Armour for the left knee of a small humanoid robot, covering the front and the outer side. It takes the knocks when the robot, 0.63 kg, falls forward, and should look like a fighter's greave.

In mm from the upper knee servo's axis: u outward, y rearward, w up.
- Two upright knee plates end in front at y -22.4. The gap between them is from u 0.85 to 9.
- The inner plate has an M2 hole at y -19.3, w -10, with its screw driven from the inner side.
- Two servo cases, at w 0 and -20, reach forward to y -16.7 and outward to u 19.25. Their ears, beside the inner plate, reach y -21.5.
- Link screws at y 15, w -4 and -11, stand out to u 18.2, and should be hidden.
- With the leg straight, the pelvis comes down to w 39.
- Dry rooms up to 30 °C.
- 200 a year.

The guard is a curved shield with a flat flank, a shape that no sheet gives without several joints. At 200 a year I print it in PLA, lying on its flank.

The shield rests on the front edges of the knee plates, so a knock goes straight into them. It bulges to about 4.6 mm thick in the middle. It runs from w -26 to 30, with a small horn up to 31.8, and stays 7 mm below the pelvis.

One lug reaches back between the two knee plates. It fills their gap to within 0.3 mm, which keeps the guard from rocking sideways. The plates' front edges bear on the shield above and below the single screw, and keep the guard from turning on it. The screw cuts its own thread in a 1.6 mm pilot.

The flank is 1.6 mm thick, with its inner face at u 19.8. That clears the servo cases by 0.55 mm and the link screws by 1.6 mm, and hides the screws. Inside, the corner is hollowed to y -17.4, 0.7 mm ahead of the cases. A pocket, a crease and a seam give the greave its lines.

The part in CadQuery (millimetres):

```python
"""Left leg guard."""

import cadquery as cq

SHEET = 2  # extruded acrylic to ISO 7823-2, within 0.2
SLOT_PLAY = 0.3  # of the lug in the gap between the knee plates
PILOT = 1.6  # for 2 mm thread-forming screws
WALL = 1.6  # of printed shells
END_PLAY = 0.15
LINK_FLANGE = 0.5
SERVO_EAR_T = 2.5
HORN_TOP = 15
BOX_IN = 9
BOX_OUT = BOX_IN + SHEET
LINK_U = BOX_OUT + LINK_FLANGE + END_PLAY + SHEET / 2
KNEE_PITCH = 20  # between the knee's two servos
KNEE_SERVO_U = HORN_TOP - LINK_U + SHEET / 2
KNEE_PLATE_U = KNEE_SERVO_U - SERVO_EAR_T - SHEET / 2
KNEE_FRONT = -22.4
GUARD_SCREW = (-19.3, -KNEE_PITCH / 2)
GUARD_TOP, GUARD_STEP, GUARD_BOTTOM = 30, 25.6, -26
GUARD_CURVE = [(-23.2, GUARD_STEP), (-27, -6), (-26.8, -17)]
GUARD_PLAN = [(-2.4, GUARD_TOP), (15.8, GUARD_TOP), (16.8, 15), (18.2, 2.5), (20.2, -16), (20.8, GUARD_BOTTOM), (-4, GUARD_BOTTOM), (-3.6, 0)]
GUARD_FLANK_U = 19.8
GUARD_FLANK = [(-22.5, 3), (-22.5, GUARD_BOTTOM), (5.5, GUARD_BOTTOM), (17.5, -14.5), (28.5, -1.2), (28.5, 0.8), (27, 2), (2, 5), (-8, 3)]
GUARD_CREASE = [(-17, -11), (-3, -8), (2, -10.5), (23, -1)]  # a groove along the flank
GUARD_HORN_U, GUARD_HORN = (14.4, 15.8), [(-21.8, GUARD_TOP), (-20.6, 31.8), (-19.6, 31.8), (-19.8, GUARD_TOP)]
GUARD_CHEEK = [(15, 23), (16.8, 23), (20.2, 11), (GUARD_FLANK_U + WALL, 2.5), (GUARD_FLANK_U + WALL, GUARD_BOTTOM), (15, GUARD_BOTTOM)]
GUARD_POCKET_U, GUARD_POCKET = 12.8, [(-29, 2.6), (-20, 2.6), (-20, -4.6), (-21.2, -5.4), (-21.2, -8), (-27.2, -15), (-29, -15)]
FINE_BLEND = 0.3
SEAM = 0.5


def prism(x0, x1, profile):
    """A side profile (y, z), drawn out from x0 to x1."""
    return cq.Workplane("YZ", origin=(x0, 0, 0)).polyline(profile).close().extrude(x1 - x0)


def slab(y0, y1, plan):
    """A front outline (x, z), drawn out from y0 to y1."""
    return cq.Workplane("XZ", origin=(0, y0, 0)).polyline(plan).close().extrude(y0 - y1)


def block(xs, ys, zs):
    size = [b - a for a, b in (xs, ys, zs)]
    return cq.Workplane("XY").box(*size, centered=False).translate((xs[0], ys[0], zs[0]))


def seam(x0, x1, y, z):
    """A level groove in a front face at y."""
    return block((x0, x1), (y - SEAM, y + SEAM), (z - SEAM / 2, z + SEAM / 2))


step, middle, last = GUARD_CURVE
lug_y, lug_w = GUARD_SCREW
lug_u = (KNEE_PLATE_U + SHEET / 2, BOX_IN - SLOT_PLAY)

guard = (
    cq.Workplane("YZ", origin=(-6, 0, 0))  # the curved shield
    .moveTo(*step)
    .threePointArc(middle, last)
    .lineTo(-27.2, last[1] - 0.4)
    .threePointArc((-26.6, -21.8), (-24.4, GUARD_BOTTOM))
    .lineTo(KNEE_FRONT, GUARD_BOTTOM)
    .lineTo(KNEE_FRONT, 10)
    .lineTo(-19.8, GUARD_TOP)
    .lineTo(-21.8, GUARD_TOP)
    .lineTo(step[0] - 0.9, step[1] + 0.5)
    .lineTo(step[0] - 0.9, step[1])
    .close()
    .extrude(30)
    .intersect(slab(-30, -15, GUARD_PLAN))
    .edges("not %LINE")
    .fillet(FINE_BLEND)
)
guard = (
    guard.cut(seam(GUARD_PLAN[-2][0], GUARD_FLANK_U, step[0], step[1] - SEAM / 2))
    .union(slab(KNEE_FRONT - 0.3, -11, GUARD_CHEEK))
    .cut(slab(-17.4, -10, [(12, 21), (15.2, 21), (GUARD_FLANK_U - 1, 10), (GUARD_FLANK_U, 6.8), (GUARD_FLANK_U, -27), (12, -27)]))  # room for the servos
    .union(block((GUARD_POCKET_U - WALL, GUARD_FLANK_U), (KNEE_FRONT - 0.3, -17.4), (-16, 4.2)))
    .union(prism(GUARD_FLANK_U, GUARD_FLANK_U + WALL, GUARD_FLANK))
    .cut(prism(GUARD_POCKET_U, 24, GUARD_POCKET))
    .union(prism(*GUARD_HORN_U, GUARD_HORN))
    .cut(prism(GUARD_FLANK_U + WALL - 0.5, 24, GUARD_CREASE + [(y, w - 1.2) for y, w in reversed(GUARD_CREASE)]))
    .union(block(lug_u, (KNEE_FRONT - 0.3, lug_y + 3), (lug_w - 3.4, lug_w + 3.4)))
    .cut(cq.Workplane("YZ", origin=(lug_u[0], lug_y, lug_w)).circle(PILOT / 2).extrude(7))
)

result = guard
```
